Design the joint piece between a drone's arm tube and its folding hinge; 4,000 a year.

Datum: middle of the pivot. X runs along the arm, Z along the pivot, and folding turns X toward Y by 126°.
- Hinge cheeks: 59.4 mm apart. The pivot is a 10 mm bolt in two flanged bushes, 12 mm outside, 8 mm long under a 1 mm flange of 18 mm.
- Tube: 50 mm outside, axis at Y -12. It is bonded in, starting at X 30.
- Stops: two 7 mm lands at Y -40.1, X 40 to 48, Z ±18.
- Latch: a 10 mm pin, 24 mm long, at X 68, Y -55, with an M6 stud through its middle. The closed lever rests near X 89, Y -61. Its catch needs a 6.5 mm hole at X 81, Y -55, from the +Z side.
- A lead with a 28 x 18 mm socket passes from hinge to tube.

Loads: 370 N at X 850, square to the arm and 20° off the pivot's line, and 1.9 kN from the latch. Of the 370 N, 127 N acts across the pivot: onto the stops on the front arms, off them on the rear ones. The place is wet and dusty.

What the brief asks for is a socket, two ears and a latch lug, held closely to one another. A die casting in A380 gives all three; the bores and bearing faces are then machined.

The socket runs from X 30 to X 92. At its middle the lift gives 370 x 0.789 = 292 N m, so the peak pressure on the tube is 6M / dL² = 9 MPa. The bore is 50.3 mm, for a 0.15 mm glue line. An M4 screw locks the tube as well.

Two 7 mm ears hold the bushes, whose flanges seat on faces 57.3 mm apart. That gives 59.3 mm over the flanges and 0.1 mm of play. A second pair of faces, at X 38.5, steadies the root between the cheeks.

The latch lug is 24 mm wide, with an 8 mm slot for the stud. Behind the ears a 39.9 mm throat lets the socket through, and its edge is rounded where the lead bends. Ribbed pockets keep the walls even.

The part in CadQuery (millimetres):

```python
"""Arm root."""

import math
import cadquery as cq

DRAFT = 1
CAST_DRAFT = 1.5
YOKE_DRAFT = 0.6
SIDES = (1, -1)  # toward +Z and -Z
TUBE_D = 50
TUBE_Y = -12
TUBE_START = 30
SEAT_STOP = -41
SEAT_BACK = -47
CHEEK_Z = 29.7
BUSH_Z, ROOT_PAD_Z, ROOT_PAD_AT, FACE_D, FACE_STOCK = CHEEK_Z - 1.05, CHEEK_Z - 0.1, (38.5, -16), 20, 0.5  # the root's milled faces between them
STOP_X, STOP_Z, STOP_W, STOP_RISE = 40, 18, 7, 1.4  # the open arm bears on two lands beside the cheeks
ROOT_HALF, ROOT_EAR, ROOT_NOSE, ROOT_BLOCK, ROOT_FLANGE, ROOT_END, ROOT_D = 27.5, 7, 15, 24, 50, 92, 56
ROOT_POCKETS, ROOT_SLOTS = (27, 34.6, 42.2), [(6, 7), (-3, 2)]  # behind an ear only narrow slots along its pull (y, depth)
LUG_HALF, LUG_SLOT, LUG_FLOOR = 12, 8, -47
ROOT_BORE, LOCK_X = TUBE_D + 0.3, 82  # the glue line, and the screw that locks the tube
THROAT_D, THROAT_R = 39.9, 3  # the lead's way into the tube
BUSH_D = 12
LEVER_AT = (49, -54)
LUG_AT = (68, -55)
OVER_CENTRE = 8
LEVER_IN = -10.5
PIN_D = 10
CATCH_AT = (32, -4)
CATCH_HOLE = 6.5


def heading(a, b):
    return math.degrees(math.atan2(b[1] - a[1], b[0] - a[0]))


def at(place, *point):
    return (place * cq.Location(cq.Vector(*point))).toTuple()[0]


def slope(degrees):
    return math.tan(math.radians(degrees))


LEVER_LOCKED = heading(LEVER_AT, LUG_AT) + OVER_CENTRE
LOCKED = cq.Location(cq.Vector(*LEVER_AT), cq.Vector(0, 0, 1), LEVER_LOCKED)


def outline(points):
    """A polygon as a sketch; a third number at a corner is its radius."""
    flat = [p[:2] for p in points]
    shape = cq.Sketch().polygon([*flat, flat[0]])
    for x, y, r in (p for p in points if len(p) == 3):
        shape = shape.reset().vertices(cq.selectors.NearestToPointSelector((x, y, 0))).fillet(r)
    return shape.reset()


def span(x0, x1, y0, y1, r=0):
    return [(x, y, r) if r else (x, y) for x, y in ((x0, y0), (x1, y0), (x1, y1), (x0, y1))]


def rod(a, b, d, draft=0):
    """A round from a to b, d across at a; it narrows by the draft."""
    start = cq.Vector(*a)
    way = cq.Vector(*b) - start
    if draft:
        return cq.Solid.makeCone(d / 2, d / 2 - way.Length * slope(draft), way.Length, start, way)
    return cq.Solid.makeCylinder(d / 2, way.Length, start, way)


def prism(points, amount, draft=0, plane="XY", origin=(0, 0, 0)):
    return cq.Workplane(plane, origin=origin).placeSketch(outline(points)).extrude(amount, taper=draft)


def across(points):
    """A side outline drawn right through the part."""
    return cq.Workplane("XZ").polyline(points).close().extrude(600, both=True)


def pocket(x0, x1, y0, y1, r, z, deep, draft):
    """A round-cornered pocket with its floor at z; it widens upward by the draft."""
    wide, high, grow = x1 - x0, y1 - y0, deep * slope(draft)
    floor = cq.Sketch().rect(wide, high).vertices().fillet(r).reset()
    mouth = cq.Sketch().rect(wide + 2 * grow, high + 2 * grow).vertices().fillet(r + grow).reset()
    return (
        cq.Workplane("XY", origin=((x0 + x1) / 2, (y0 + y1) / 2, z))
        .placeSketch(floor, mouth.moved(cq.Location(cq.Vector(0, 0, deep))))
        .loft()
    )


def drilled(blank, holes):
    """A blank with its holes: (mouth, direction, diameter, depth)."""
    for mouth, along, d, depth in holes:
        blank = blank.cut(cq.Solid.makeCylinder(d / 2, depth, cq.Vector(*mouth), cq.Vector(*along)))
    return blank


def stop_face():
    """Where the root meets the hinge's lands; it faces the arm, and has the draft of both castings' dies."""
    return cq.Plane(origin=(0, SEAT_STOP + STOP_RISE, STOP_Z), normal=(slope(YOKE_DRAFT), 1, -slope(CAST_DRAFT)))


def root_pockets():
    tube = rod((0, TUBE_Y, 0), (ROOT_END, TUBE_Y, 0), ROOT_D - 1)
    pockets = [
        pocket(x, x + 5.2, y0, y1, 1, 13, 20, 2)
        for y0, y1, places in ((-46, -35.4, ROOT_POCKETS), (-32.6, -26.5, ROOT_POCKETS), (5, 13, ROOT_POCKETS[1:]))
        for x in places
    ]
    pockets.append(pocket(57, 77, -45, -40, 1.5, 3, 10, 4))
    pockets.append(pocket(79.5, 87, -45, -39.5, 1.5, 4.5, 9, 2))
    slots = [pocket(ROOT_BLOCK + 1, ROOT_BLOCK + 8, y, y + 3, 1.4, ROOT_HALF - deep, deep, 2) for y, deep in ROOT_SLOTS]
    return [p.cut(tube) for p in pockets] + slots


def root_blank():
    back = SEAT_STOP + STOP_RISE - 0.4
    lean = slope(CAST_DRAFT)
    inner, side = TUBE_Y + ROOT_D / 2, ROOT_HALF * lean

    block = [(back, 0), (back + side, ROOT_HALF, 15), (inner + 0.5 - side, ROOT_HALF, 2), (inner + 0.5, 0)]
    front = [(ROOT_BLOCK, 0), (ROOT_FLANGE + 10, 0), (ROOT_FLANGE + 10, 40), (ROOT_BLOCK + 40 * lean, 40)]
    root = prism(block, ROOT_FLANGE + 2 - ROOT_BLOCK, plane="YZ", origin=(ROOT_BLOCK, 0, 0)).intersect(across(front))

    ear = [(ROOT_BLOCK + 2, ROOT_NOSE), (-ROOT_NOSE, ROOT_NOSE, 13), (-ROOT_NOSE, -13, 13), (ROOT_BLOCK + 2, -25)]
    slab = prism(ear, 15, 2, origin=(0, 0, ROOT_HALF - 15))
    under = ROOT_HALF - ROOT_EAR
    root = root.union(slab.intersect(across([(-40, under + 40 * lean), (40, under - 40 * lean), (40, 40), (-40, 40)])))
    gusset = [(ROOT_BLOCK - 5, under + 1), (ROOT_BLOCK + 1, under + 1), (ROOT_BLOCK + 1, under - 4)]
    root = root.union(slab.intersect(across(gusset)))

    root = root.union(cq.Workplane(obj=rod((0, 0, ROOT_HALF - 1), (0, 0, BUSH_Z + FACE_STOCK), FACE_D, 10)))
    pad = rod((*ROOT_PAD_AT, ROOT_HALF - 1), (*ROOT_PAD_AT, ROOT_PAD_Z + FACE_STOCK), FACE_D, 45)  # its cone leads the pad in between the cheeks
    root = root.union(cq.Workplane(obj=pad))

    root = root.union(prism(span(ROOT_FLANGE, ROOT_FLANGE + 5, TUBE_Y - 30, inner + 0.5, 1.5), 30, CAST_DRAFT))
    root = root.union(
        cq.Workplane("YZ", origin=(ROOT_FLANGE + 2, TUBE_Y, 0))
        .moveTo(-ROOT_D / 2, 0)
        .threePointArc((0, ROOT_D / 2), (ROOT_D / 2, 0))
        .close()
        .extrude(ROOT_END - ROOT_FLANGE - 2)
    )
    heel, toe = (at(LOCKED, x, LEVER_IN + gap)[:2] for x, gap in ((9, 0.1), (39.5, -0.16)))  # the locked lever's floor lies on the lug's toe
    lug = [(ROOT_FLANGE + 3, -30), (ROOT_FLANGE + 3, -41), (*heel, 7), (*toe, 3), (ROOT_END - 2, -30)]
    root = root.union(prism(lug, LUG_HALF, 2))

    for hollow in root_pockets():
        root = root.cut(hollow)

    land = prism(span(STOP_X - 0.5, ROOT_FLANGE + 2, SEAT_BACK, -32), STOP_Z + STOP_W / 2, CAST_DRAFT)
    root = root.union(land.intersect(cq.Workplane(stop_face()).rect(200, 200).extrude(100)))
    root = root.union(root.mirror("XY"))

    return (
        root.cut(rod((ROOT_END, TUBE_Y, 0), (TUBE_START + 0.5, TUBE_Y, 0), TUBE_D - 0.4, DRAFT))
        .cut(rod((ROOT_BLOCK - 6, TUBE_Y, 0), (TUBE_START + 1, TUBE_Y, 0), THROAT_D, 0.6))
        .cut(throat_flare())
        .cut(lug_slot())
    )


def throat_flare():
    """Between the ears, the edge over which the lead bends is rounded."""
    r, half = THROAT_D / 2 - 0.3, ROOT_HALF - ROOT_EAR - 4
    profile = [(4, 0), (4, r), (-0.2, r, THROAT_R), (-0.2, r + 4), (-1, r + 4), (-1, 0)]
    flare = (
        cq.Workplane("XY", origin=(ROOT_BLOCK, TUBE_Y, 0))
        .placeSketch(outline(profile))
        .revolve(360, (0, 0, 0), (1, 0, 0))
    )
    return flare.intersect(prism(span(-50, 30, -half, half), 5, 45, "YZ", (ROOT_BLOCK - 1, 0, 0)))


def lug_slot():
    """It takes the stud and, under that, the head of the tube's screw."""
    x0, x1, deep = ROOT_FLANGE + 2, ROOT_END + 8, 65 + LUG_FLOOR
    grow = deep * slope(DRAFT)
    return (
        cq.Workplane("XZ", origin=((x0 + x1) / 2, LUG_FLOOR, 0))
        .rect(x1 - x0, LUG_SLOT)
        .workplane(offset=deep)
        .rect(x1 - x0 + 2 * grow, LUG_SLOT + 2 * grow)
        .loft()
    )


def root_holes():
    return [((ROOT_END, TUBE_Y, 0), (-1, 0, 0), ROOT_BORE, ROOT_END - TUBE_START),
            *(((*p, s * (z + 1)), (0, 0, -s), FACE_D, 1) for s in SIDES for p, z in (((0, 0), BUSH_Z), (ROOT_PAD_AT, ROOT_PAD_Z))),
            (at(LOCKED, *CATCH_AT, LUG_HALF), (0, 0, -1), CATCH_HOLE, LUG_HALF - 2),
            ((0, 0, BUSH_Z), (0, 0, -1), BUSH_D, 2 * BUSH_Z + 4), ((*LUG_AT, LUG_HALF), (0, 0, -1), PIN_D, 2 * LUG_HALF + 4),
            ((LOCK_X, LUG_FLOOR, 0), (0, 1, 0), 4, 12.5)]


root = drilled(root_blank(), root_holes())
root = root.cut(rod((ROOT_END, TUBE_Y, 0), (ROOT_END - 1, TUBE_Y, 0), ROOT_BORE + 1, 45))

result = root
```
